We need a housing that holds a turning ball nut's bearings and its motor on a carriage. All sizes are from the nut's axis.

- Bearings: a matched pair, each 55 x 90 x 18 mm, put in from the front and clamped by a cover.
- Carriage: a flat vertical plate, 63 mm to one side; on the other carriage it lies on the opposite side.
- Motor: 137.2 mm below, in front; 100 mm square, 95 mm pilot, M8 screws on a 115 mm circle. Its pulley, 44 mm across, runs behind. Allow 2 mm each way for belt tension.
- A 12 mm cable passes 54 mm beside and 77 mm below.
- Room: 100 mm above, 205 below, 68 to the open side.

Thrust along the axis peaks at 5.1 kN. Yearly number: 24.

Bearing seat and motor face must stay square to each other, so one block carries both. It is milled from 6061, seat and motor face in one set-up, and anodised: 45 thick, 126 wide and 270 high.

The seat is 90 mm across and 35.7 deep, so the pair stands 0.3 proud and the cover clamps it. Behind it a shoulder, bored 82, takes the thrust one way, and the cover takes it the other. Below, the block is cut back to a 15 mm web for the motor. Pilot recess and screw slots are lengthened to give ±2.5 mm of belt adjustment, and a 54 mm hole passes the pulley.

Four M8 threads, 20 deep, and two 6 mm dowel holes face the carriage plate. At peak thrust the most loaded screws see about 4.3 kN each. Threads, dowel holes and cable notch are repeated on the other side, so one housing serves both carriages.

The model, in CadQuery:

```python
"""Nut housing. Around the screw's axis, from its front face back. The motor slides in slots to tension the belt."""

from math import cos, radians, sin
import cadquery as cq


def grid(first, second):
    return [(a, b) for a in first for b in second]


def pair(half, middle=0):
    return (middle - half, middle + half)


def around(diameter, angles):
    return [(diameter / 2 * cos(radians(a)), diameter / 2 * sin(radians(a))) for a in angles]


PITCH = {3: 0.5, 4: 0.7, 5: 0.8, 6: 1, 8: 1.25, 10: 1.5, 12: 1.75, 16: 2, 20: 2.5}
CLEAR = {3: 3.4, 4: 4.5, 5: 5.5, 6: 6.6, 8: 9, 10: 11, 12: 13.5, 16: 17.5}
CORNERS = (45, 135, 225, 315)
LEAD_IN, NIP = 0.5, 0.3  # a bearing stands NIP proud of its seat, so that its cover clamps it
BELT_CENTRES = 137.2
SERVO_PILOT = 95
SERVO_CIRCLE = 115
HOUSING_THICK = 45
HOUSING_WIDTH = 126
HOUSING_WEB = 15
HOUSING_Z = (-198, -69, 72)
CABLE_NOTCH = (34, 15)
CABLE_NOTCH_Z = -77.5
PILOT_DEPTH = 4
PULLEY_HOLE = 54
SHOULDER = 4
HOUSING_SCREWS, HOUSING_DOWELS = grid((11, 34), pair(58)), grid([22.5], pair(32))
B7011 = (55, 90, 18)
RING_SCREWS = around(105, range(0, 360, 60))


def tapped(plane, size, points, depth):
    """Blind threads, drilled three pitches deeper."""
    drill = round(size - PITCH[size] + 0.01, 1)
    threads = cq.Workplane(plane).pushPoints(points).circle(size / 2).extrude(depth)
    drilled = cq.Workplane(plane).pushPoints(points).circle(drill / 2).extrude(depth + 3 * PITCH[size])
    return threads.union(drilled)


def reamed(d, point, depth):
    """A blind dowel hole towards -y, which ends in the drill's point."""
    tip = d / 2 - 0.1
    return (
        cq.Workplane("XY", origin=point)
        .polyline([(0, 0), (d / 2, 0), (d / 2, -depth), (tip, -depth), (0, -depth - 0.3 * (d - 0.2))])
        .close()
        .revolve(360, (0, 0), (0, 1))
    )


half, web, (bottom, step, top) = HOUSING_WIDTH / 2, HOUSING_THICK - HOUSING_WEB, HOUSING_Z

body = (
    cq.Workplane("XZ")
    .polyline([(0, top), (HOUSING_THICK, top), (HOUSING_THICK, bottom), (web, bottom), (web, step), (0, step)])
    .close()
    .extrude(half, both=True)
)

# A bored seat with its lead-in, and the shoulder behind it
seat, seat_depth = B7011[1] / 2, 2 * B7011[2] - NIP
bore = (
    cq.Workplane("XY")
    .polyline([
        (0, 0),
        (0, seat + LEAD_IN),
        (LEAD_IN, seat),
        (seat_depth, seat),
        (seat_depth, seat - SHOULDER),
        (HOUSING_THICK, seat - SHOULDER),
        (HOUSING_THICK, 0),
    ])
    .close()
    .revolve(360, (0, 0), (1, 0))
)
body = body.cut(bore).cut(tapped(cq.Plane.named("YZ"), 5, RING_SCREWS, 11))

servo = (0, 0, -BELT_CENTRES)
pilot = (
    cq.Workplane("YZ", origin=(web, 0, -BELT_CENTRES))
    .slot2D(SERVO_PILOT + 5, SERVO_PILOT + 0.1, 90)
    .extrude(PILOT_DEPTH)
)
pulley_hole = cq.Workplane("YZ", origin=servo).circle(PULLEY_HOLE / 2).extrude(HOUSING_THICK)
servo_slots = (
    cq.Workplane("YZ", origin=servo)
    .pushPoints(around(SERVO_CIRCLE, CORNERS))
    .slot2D(14, CLEAR[8], 90)
    .extrude(HOUSING_THICK)
)
cable_notches = (
    cq.Workplane("YZ")
    .pushPoints(grid(pair(half), [CABLE_NOTCH_Z]))
    .slot2D(*CABLE_NOTCH)
    .extrude(HOUSING_THICK)
)
body = body.cut(pilot).cut(pulley_hole).cut(servo_slots).cut(cable_notches)

# Screws and dowels in both sides
side = tapped(cq.Plane.named("XZ", origin=(0, half, 0)), 8, HOUSING_SCREWS, 20)
for x, z in HOUSING_DOWELS:
    side = side.union(reamed(6, (x, half, z), 11))

result = body.cut(side).cut(side.mirror("XZ"))
```
